A short oil line is needed on the mast of a pallet stacker, from a tee down to the valve at the right lift cylinder's foot.

The two fittings face each other on one vertical line. Taking the valve's centre as zero, the valve's mouth is at 30 mm and the tee's mouth at 180 mm. Both are 10L fittings: they take a pipe of 10 mm outside diameter, 15 mm deep, and grip it with a cutting ring under a union nut. The wall has to stand up to that ring. The tee is held only by its lines. It is fitted after the valve and can have its lines in it by then: there is room to bring it in from behind, 20 mm above its place, and lower it.

Pressure reaches 180 bar. The flow is 5.25 l/min when lifting. The line doesn't move, and it sits behind a cover in a dry building. We build 120 trucks a year with one such line each.

The mouths are 150 mm apart on one line, so a straight piece will do. With 15 mm in each fitting it is 180 mm long. It can't be slipped in between the fittings, so it goes into the tee first, off the mast. The two then come in from behind, 20 mm high, where the pipe's end passes 5 mm above the valve's mouth, and are lowered into the valve.

That leaves the wall. I take standard 10 × 1.5 hydraulic tube in mild steel. At 180 bar the bore sees 18 × (5² + 3.5²) / (5² − 3.5²) = 53 MPa. A 1 mm wall would hold the pressure too, at 82 MPa, but gives the cutting ring less to bite against. The 7 mm bore carries 5.25 l/min at 2.3 m/s, which is slow enough for a pressure line.

The tube is sawn to length and zinc plated, which suits a dry place behind a cover. The ends stay plain, because the cutting rings need no flare or thread. The workshop can cut a replacement from the same stock.

CAD program (FreeCAD, mm):

```python
"""Drop pipe. z = 0 is its lower end, 15 above the valve's centre, and z points up to the tee."""

import FreeCAD as App
import Part
from FreeCAD import Vector

LOWER_CROSS_TOP = 320
PORT_Z = 118
PIPE_D = 10
TUBE_WALL = 1.5
FITTING = 30
PIPE_GRIP = 15
PIPE_Z = LOWER_CROSS_TOP + PIPE_D / 2 + 3
PIPE_DROP = PIPE_Z - PORT_Z - FITTING + PIPE_GRIP
inside = PIPE_D - 2 * TUBE_WALL
outside = PIPE_D
length = PIPE_DROP - FITTING + PIPE_GRIP

part = Part.makeCylinder(outside / 2, length).cut(Part.makeCylinder(inside / 2, length))

result = part
Part.show(result)
```
